Needed: the sliding body that holds a robot's drive wheel and gearmotor, 600 a year. Datum is the wheel's axle, in the plane of two upright guide rods that stand 95 mm before and behind it.

- Ball bushes, 21 mm outside and 57 long, run from 13.5 to 70.5 mm above the axle.
- Springs of 28 mm outside diameter stand round them, 45 mm above the axle.
- A damper with an M12 body, a 16 mm hexagon collar and a nut stands 64 mm from the axle on one side.
- The reducer is 60 mm across. Its face lies 8 mm outward of the rod plane and has a 40 mm pilot, 3 high, and four M5 threads on a 52 mm circle. The wheel's 28 mm boss comes in to meet its shaft.

The wheel turns 18 mm outward of the rod plane. There is 18 mm inward, 114 mm lengthwise each way and 55 mm down. The wheel carries 179 N, and 840 N at an edge, 35.5 mm outward.

Everything here hangs on alignment: two bush seats parallel to each other and to the reducer's face. I mill it from 6061 plate, with the face and pilot bore in one set-up and both bush seats in another. 600 a year would not repay a casting die.

The body is 30 mm thick, which leaves 4.5 mm of wall beside each 21.03 mm bush seat, a slip fit for retaining compound. A 61 mm pocket clears the reducer by 0.5 mm all round, so the pilot alone centres it. The web left in front is 7 mm thick. The wheel runs 3 mm away, so the M5 holes are countersunk; a 32 mm bore clears the boss.

The arms are 30 mm high. Where the 12.5 mm damper hole cuts one, the blow gives 420 N x 31 mm / 2,625 mm³ = 5 MPa in bending and 420 N x 35.5 mm / 1,260 mm³ = 12 MPa in twist. Fits and walls set the size, not strength.

The part in CadQuery (millimetres):

```python
"""Carrier. z points inward. The reducer stands clear in the pocket, and its pilot alone centres it."""

import cadquery as cq

BOTH = (-1, 1)
CLEAR = {3: 3.4, 4: 4.5, 5: 5.5, 6: 6.6}  # ISO 273 clearance holes
SUNK = {3: 6.72, 5: 11.2}  # countersinks for ISO 10642
LEAD_IN = 0.5
WHEEL_D = 150
AXLE_Z = WHEEL_D / 2
HUB_BOSS_D = 28
GEAR_D = 60
GEAR_PILOT = 40
GEAR_PCD = 52
PILOT_H = 3
ROD_X = 95
ARM_Z, ARM_HALF, CARRIER_T, CARRIER_R, CARRIER_WEB, CARRIER_POCKET, CARRIER_BORE = (90, 120), 112, 30, 45, 7, GEAR_D + 1, HUB_BOSS_D + 4
BUSH_D = 21
BUSH_SEAT = 21.03
DAMPER_X = 64
DAMPER_HOLE = 12.5

low, top = [z - AXLE_Z for z in ARM_Z]
back, front = -CARRIER_T / 2, CARRIER_T / 2
face = CARRIER_WEB - CARRIER_T / 2

carrier = (
    cq.Workplane("XY")
    .moveTo(-CARRIER_R, 0)
    .threePointArc((0, -CARRIER_R), (CARRIER_R, 0))
    .lineTo(CARRIER_R, low)
    .lineTo(ARM_HALF, low)
    .lineTo(ARM_HALF, top)
    .lineTo(-ARM_HALF, top)
    .lineTo(-ARM_HALF, low)
    .lineTo(-CARRIER_R, low)
    .close()
    .extrude(CARRIER_T / 2, both=True)
)
carrier = carrier.edges("|Z").edges("<X or >X").fillet(2)
carrier = (
    carrier.edges("|Z")
    .edges(cq.selectors.BoxSelector((-CARRIER_R - 1, low - 1, -1), (CARRIER_R + 1, low + 1, 1)))
    .fillet(10)
)

# pocket, pilot seat and bore, with their lead-ins
bores = (
    cq.Workplane("XZ")
    .polyline(
        [
            (0, back),
            (CARRIER_BORE / 2, back),
            (CARRIER_BORE / 2, face - PILOT_H - LEAD_IN),
            (GEAR_PILOT / 2, face - PILOT_H - LEAD_IN),  # H7
            (GEAR_PILOT / 2, face - LEAD_IN),
            (GEAR_PILOT / 2 + LEAD_IN, face),
            (CARRIER_POCKET / 2, face),
            (CARRIER_POCKET / 2, front - LEAD_IN),
            (CARRIER_POCKET / 2 + LEAD_IN, front),
            (0, front),
        ]
    )
    .close()
    .revolve(360, (0, 0, 0), (0, 1, 0))
)
carrier = carrier.cut(bores)

carrier = (
    carrier.copyWorkplane(cq.Workplane("YX", origin=(0, 0, back)))
    .polarArray(GEAR_PCD / 2, 0, 360, 4)
    .cskHole(CLEAR[5], SUNK[5], 90, CARRIER_WEB)
)

arm_top = cq.Workplane("ZX", origin=(0, top, 0))
carrier = (
    carrier.copyWorkplane(arm_top)
    .pushPoints([(0, i * ROD_X) for i in BOTH])
    .cskHole(BUSH_SEAT, BUSH_D + 2 * LEAD_IN, 90, top - low)  # a slip fit for retaining compound
)
carrier = carrier.copyWorkplane(arm_top).pushPoints([(0, -DAMPER_X)]).hole(DAMPER_HOLE, top - low)

result = carrier
```
